The outer end of each track drum on a small crawler turns in a ball bearing, and this part carries that bearing in the frame plate. 4,000 a year.

Distances run outward from the plate's inner face, in mm.

- Bearing: 25 × 37 × 7, from 1 to 8. Its inner ring is fixed on the drum's hub, and its outer ring stands still. It must be free to move 1 each way, as another bearing locates the drum.
- The hub's end reaches 11.
- The plate is 4 thick, with a 44.2 hole and four M4 threads at ±20.5, ±20.5 round it.
- A cover leaves 16 of height up to 22 from the axis, 10.4 up to 33, and 9 up to 34.
- Radial load: 1,700 N, in any direction.
- Splashed with mud; no water may reach the bearing from outside.

A floating bearing wants a plain bore without a shoulder: 37.02 mm in diameter and 12.2 mm deep. The ring can slide 1 mm either way, and the hub's end still clears the floor by 0.2 mm at the outer limit. The 1.8 mm floor closes the cup against water.

It is turned from 6061 bar, with spigot and bore in one chucking so that they run true to each other. The 44 mm spigot fills the plate's hole and carries the load: 1,700 / (44 × 3.5) = 11 MPa beside its chamfer, so the four screws only hold the cup in.

A flange, 68 mm across and 4 mm thick, lies on the plate's outer face. Plate and flange together surround the bearing's nominal place from 1 to 8 mm, where the wall alone is 3.5 mm. The cup ends at 14 mm, below the cover. The screws need button heads: 2.2 mm high and 7.6 mm across, they reach 8 + 2.2 = 10.2 mm, within 29 + 3.8 = 32.8 mm of the axis, and clear the cover by 0.2 mm. Cap heads, 4 mm high, would hit it.

CAD program (CadQuery, mm):

```python
"""Bearing cup."""

import cadquery as cq

outer_plate_t = 4
bearing_d = 37
lead_in = 0.5
easy = 0.02
cup_d, cup_length, cup_floor_t, cup_flange_d, cup_flange_t, cup_screw_at = 44, 14, 1.8, 68, 4, 20.5
CLEARANCE = {3: 3.4, 4: 4.5, 5: 5.5, 6: 6.6, 8: 9, 10: 11}

cup_floor_z = cup_length - cup_floor_t  # the bore has no shoulder, and the bearing floats by 1 each way

cup_flange = (
    cq.Workplane("XY", origin=(0, 0, outer_plate_t))
    .circle(cup_flange_d / 2)
    .extrude(cup_flange_t)
    .edges("%CIRCLE")
    .chamfer(0.3)
)
cup_bore = cq.Workplane("XY").circle((bearing_d + easy) / 2).extrude(cup_floor_z)

cup = (
    cq.Workplane("XY")
    .circle(cup_d / 2)
    .extrude(cup_length)
    .edges("%CIRCLE")
    .chamfer(lead_in)
    .union(cup_flange)
    .cut(cup_bore)
    .faces("<Z")
    .edges(cq.selectors.RadiusNthSelector(0))
    .chamfer(lead_in)
    .faces(">Z")
    .workplane(origin=(0, 0, 0))
    .rarray(2 * cup_screw_at, 2 * cup_screw_at, 2, 2)
    .hole(CLEARANCE[4])
)

result = cup
```
